A bought pneumatic wheel has to be driven by a 20 mm axle with a 6 x 6 x 20 key, and this part joins them. From the face of the outer axle bearing, the wheel's 3 mm steel disc seats at 20 mm; it has a 36.2 mm centre hole and four 11 mm holes on a 68 mm circle. An M16 nut with a 30 mm washer pulls against the part's outer end at 28 mm. The bearing's inner ring offers a face up to 28.6 mm across, and the fixed housing round it, 58 mm across, ends level with that face. The tyre can pass 60 N·m either way before it slips, and 240 N sideways at 165 mm radius. Operators change wheels in the field, in mud. 600 a year.

The key settles the material. 60 N·m at the axle's surface is 6 kN, on about 35 mm² of keyway flank: 170 MPa, reversing each time the mower does. That would hammer out an aluminium keyway, so I turn the hub from free-cutting steel.

An 88 mm flange, 10 thick, backs the wheel's disc. Its four M10 threads let one person change a wheel with one spanner, as no nuts hide behind. A 36 mm pilot runs on through the disc, so the wheel hangs on it while the bolts are started.

Towards the bearing the hub steps down to 28 mm for its last 2 mm. It then presses only on the inner ring and clears the fixed housing. Pilot, wheel face and bore are cut in one chucking, so the wheel runs true; then the keyway is broached. Zinc plating follows.

CAD program (FreeCAD, mm):

```python
"""Wheel hub. z runs outward along the axle; the outer axle bearing's face lies at z = 22."""

import math
import FreeCAD as App
import Part
from FreeCAD import Vector

AXLE_D = 20
FLANGE_T = 10
HUB_X = (22, 50)
DISC_X = 42
HUB_PILOT_D = 36
WHEEL_BOLT_R = 34


def polar(r, degrees):
    return r * math.cos(math.radians(degrees)), r * math.sin(math.radians(degrees))


KEYS = {12: (4, 4, 2.5, 1.8), 14: (5, 5, 3, 2.3), 15: (5, 5, 3, 2.3), 16: (5, 5, 3, 2.3), 20: (6, 6, 3.5, 2.8), 25: (8, 7, 4, 3.3)}  # DIN 6885 by shaft
SLIP = 0.03  # play of a hub on its shaft, and of a spigot in its seat


def half_section(*points, edge=0.5):
    """The section of a turned piece from (diameter, z) points, anticlockwise. Square outside corners are broken by edge, or by a point's third value."""
    outline = []
    for before, here, after in zip(points[-1:] + points[:-1], points, points[1:] + points[:1]):
        a, p, b = (Vector(q[0] / 2, 0, q[1]) for q in (before, here, after))
        come, go, size = (p - a).normalize(), (b - p).normalize(), here[2] if len(here) > 2 else edge
        outline += [p - come * size, p + go * size] if size and p.x and come.cross(go).y < -0.999 else [p]
    return Part.Face(Part.makePolygon(outline + outline[:1]))


def holes(points, d, z=0):
    """Through holes in a plate."""
    return [Part.makeCylinder(d / 2, 30, Vector(x, y, z - 15)) for x, y in points]


def hub_keyway(shaft):
    width, _, _, depth = KEYS[shaft]
    return Part.makeBox(shaft / 2 + depth, width, 2000, Vector(0, -width / 2, -1000))


def make_wheel_hub():
    start, end = HUB_X
    section = half_section((AXLE_D + SLIP, start), (28, start), (28, start + 2), (HUB_PILOT_D, start + 2), (HUB_PILOT_D, DISC_X - FLANGE_T), (88, DISC_X - FLANGE_T), (88, DISC_X), (HUB_PILOT_D, DISC_X),
                           (HUB_PILOT_D, end), (AXLE_D + SLIP, end))
    hub = section.revolve(Vector(0, 0, 0), Vector(0, 0, 1), 360)
    hub = hub.cut(hub_keyway(AXLE_D))
    return hub.cut(holes([polar(WHEEL_BOLT_R, a) for a in range(45, 360, 90)], 10, DISC_X))  # M10


result = make_wheel_hub()
Part.show(result)
```
